Liquid has to be drawn from the floor of a 55 mm spray bottle up to its pump, 0.92 ml a stroke, leaving less than 10 ml behind. Measured from the tube's upper stop, the pump's socket is 7 long with a 3.8 bore and a 3.6 ring inside, on a line 8.6 behind the bottle's axis. The bottle's floor lies 85.3 below the stop and its wall is 26.8 from the axis inside. A cylinder of 18.2 hangs in front, its axis 11.6 from the socket's, down to 49.5 below the stop. Tube and pump go in together through a 26 mouth. The contents are water-thin, at 5 to 40 °C, and the suction is below 1 bar. We need 2,000,000 a year.

Extruded LDPE, 4 outside with a 0.75 wall, is cheap by the metre and soft enough for the socket's ring to bite. The 2.5 bore holds 0.42 ml over the tube's 86 length, less than half a stroke, so the pump fills it quickly.

The first 9 stay straight, which is 2 more than the socket. Then a bend of R30 turns the tube 17.5° sideways. It cannot lean forward, where the cylinder hangs. The end reaches 23 from the bottle's axis, near the wall, so that tilting to that side gathers the last liquid.

The end's centre stands 2.9 above the floor, so the cut cannot seal against it. Upright, about 7 ml remains. The bend is set warm, and the tube straightens by hand to pass the mouth.

The part in FreeCAD (millimetres):

```python
"""Dip tube. Its bend is set warm; it straightens to pass the neck."""

import math

import FreeCAD as App
import Part
from FreeCAD import Vector

TUBE_D = 4
TUBE_WALL = 0.75
TUBE_SLANT = 17.5
TUBE_RUN = 67.5
TUBE_LEAD = 9
TUBE_BEND_R = 30

slant = math.radians(TUBE_SLANT)


def bend_point(angle):
    return Vector(
        TUBE_BEND_R * (1 - math.cos(angle)),
        0,
        -TUBE_LEAD - TUBE_BEND_R * math.sin(angle),
    )


start = Vector(0, 0, 0)
lead_end = bend_point(0)
bend_end = bend_point(slant)
run_end = bend_end + Vector(math.sin(slant), 0, -math.cos(slant)) * TUBE_RUN
path = Part.Wire(
    [
        Part.LineSegment(start, lead_end).toShape(),
        Part.Arc(lead_end, bend_point(slant / 2), bend_end).toShape(),
        Part.LineSegment(bend_end, run_end).toShape(),
    ]
)


def sweep_circle(radius):
    profile = Part.Wire([Part.makeCircle(radius, start, Vector(0, 0, 1))])
    return path.makePipeShell([profile], True, False)


tube = sweep_circle(TUBE_D / 2).cut(sweep_circle(TUBE_D / 2 - TUBE_WALL))

result = tube
Part.show(result)
```
